- Links the first step of a micro servo's reduction, from the motor's pinion, to the second, turning freely on a fixed pin of 1.2 mm.
- Datum: the pin's axis, with z = 0 at the pad that the gear stands on; mm.
- Driver, toward +x at 5.75: 11 teeth, module 0.15, shift +0.5, z -0.2 to 1.2. Reduction 5.9.
- Driven wheel, toward -x at 6.18: 50 teeth, module 0.2, shift -0.9, z 1.0 to 1.8. Reduction 4.17.
- A 2.0 shaft stands at 6.18 toward -x and must stay clear.
- Another gear on the same pin rests on this one at z 2.1.
- At 6 V 4,900 rpm, 0.009 N m stalled; greased for life.
- 200,000 a year.

The two ratios give 65 teeth for the wheel and 12 for the pinion. Both are in one metal injection moulding, because a joint between them would have to fit in a pinion only 3 mm across, and these modules are too fine for common hobs.

The neighbouring shaft limits the wheel. At 10.02 mm over its tips it clears the shaft by 6.18 - 5.01 - 1.0 = 0.17 mm. Shifting its profile inward by 0.4 module makes room for a longer addendum. The pinion is shifted outward by 0.6, which avoids undercut and leaves 0.44 mm of steel round the bore.

The wheel is 0.7 mm thick, so it passes 0.3 mm under the driven wheel. The pinion runs on to 2.1 mm, where its end face carries the next gear. The bore is 1.22 mm, for 0.02 mm of running play, with a lead-in at the foot. It is sized before case-hardening, which protects bore, teeth and end faces from wear.

The part in build123d (millimetres):

```python
"""First gear."""

import math
from collections import namedtuple
from build123d import *

FLOOR_T = 0.8
LEAD_IN = 0.15
WIRE_D = 1.15
BOARD_T = 0.8
MOTOR_L = 12
DECK_T = 0.8
PAD_H = 0.15
BOARD_Z = FLOOR_T + WIRE_D
MOTOR_Z = BOARD_Z + BOARD_T + MOTOR_L
DECK_Z = MOTOR_Z + DECK_T
Teeth = namedtuple("Teeth", "module count shift addendum dedendum")
PRESSURE_ANGLE, ROOT_FILLET = 20, 0.3
FIRST_WHEEL = Teeth(0.15, 65, -0.4, 1.3, 0.95)
FIRST_PINION = Teeth(0.2, 12, 0.6, 0.85, 1.35)
WHEEL_1_T = 0.7
WHEEL_2_T = 0.8
WHEEL_GAP = 0.3
RUNNING_PLAY = 0.02  # within H7/f7, which gives 0.006 to 0.026 at 1.2
GEAR_1_Z = DECK_Z + PAD_H
GEAR_2_Z = GEAR_1_Z + WHEEL_1_T + WHEEL_GAP
GEAR_3_Z = GEAR_2_Z + WHEEL_2_T + WHEEL_GAP
GEAR_1_H = GEAR_3_Z - GEAR_1_Z
PIN_D = 1.2
PIN_GEAR_BORE = PIN_D + RUNNING_PLAY
UP = (Align.CENTER, Align.CENTER, Align.MIN)


def polar(r, degrees):
    return r * math.cos(math.radians(degrees)), r * math.sin(math.radians(degrees))


def tip_radius(t):
    return t.module * (t.count / 2 + t.shift + t.addendum)


def gear_outline(t, first_tooth):
    """Involute teeth with rounded roots, the middle of one at the angle first_tooth."""
    alpha, step = math.radians(PRESSURE_ANGLE), 360 / t.count
    pitch = t.module * t.count / 2
    base, root, tip = pitch * math.cos(alpha), pitch + t.module * (t.shift - t.dedendum), tip_radius(t)
    thickness = t.module * (math.pi / 2 + 2 * t.shift * math.tan(alpha))

    def half_gap(r):
        roll = math.acos(base / max(r, base))
        return step / 2 - math.degrees(thickness / (2 * pitch) + math.tan(alpha) - alpha - math.tan(roll) + roll)

    radii = [root + (tip - root) * k / 6 for k in range(7)]
    with BuildSketch() as gap:
        with BuildLine():
            for side in (-1, 1):
                Spline(*(polar(r, side * half_gap(r)) for r in radii))
            ThreePointArc(*(polar(root, k * half_gap(root)) for k in (-1, 0, 1)))
            Polyline(polar(tip, -half_gap(tip)), (tip + t.module, 0), polar(tip, half_gap(tip)))
        make_face()
        fillet(gap.vertices().sort_by(Axis.X)[:2], ROOT_FILLET * t.module)
    with BuildLine() as tooth:
        add([edge for edge in gap.edges() if edge.geom_type != GeomType.LINE])
        ThreePointArc(polar(tip, half_gap(tip)), polar(tip, step / 2), polar(tip, step - half_gap(tip)))
    with BuildSketch() as outline:
        make_face([edge.rotate(Axis.Z, first_tooth + (k + 0.5) * step) for k in range(t.count) for edge in tooth.edges()])
    return outline.sketch


wheel = FIRST_WHEEL
wheel_t = WHEEL_1_T
driver_side = 0
pinion = FIRST_PINION
height = GEAR_1_H
driven_side = 180
bore = PIN_GEAR_BORE

with BuildPart() as gear:
    extrude(gear_outline(wheel, driver_side + 180 / wheel.count), amount=wheel_t)
    extrude(gear_outline(pinion, driven_side), amount=height)
    Cylinder(bore / 2, height, align=UP, mode=Mode.SUBTRACT)
    Cone(bore / 2 + LEAD_IN, bore / 2, LEAD_IN, align=UP, mode=Mode.SUBTRACT)

result = gear.part
```
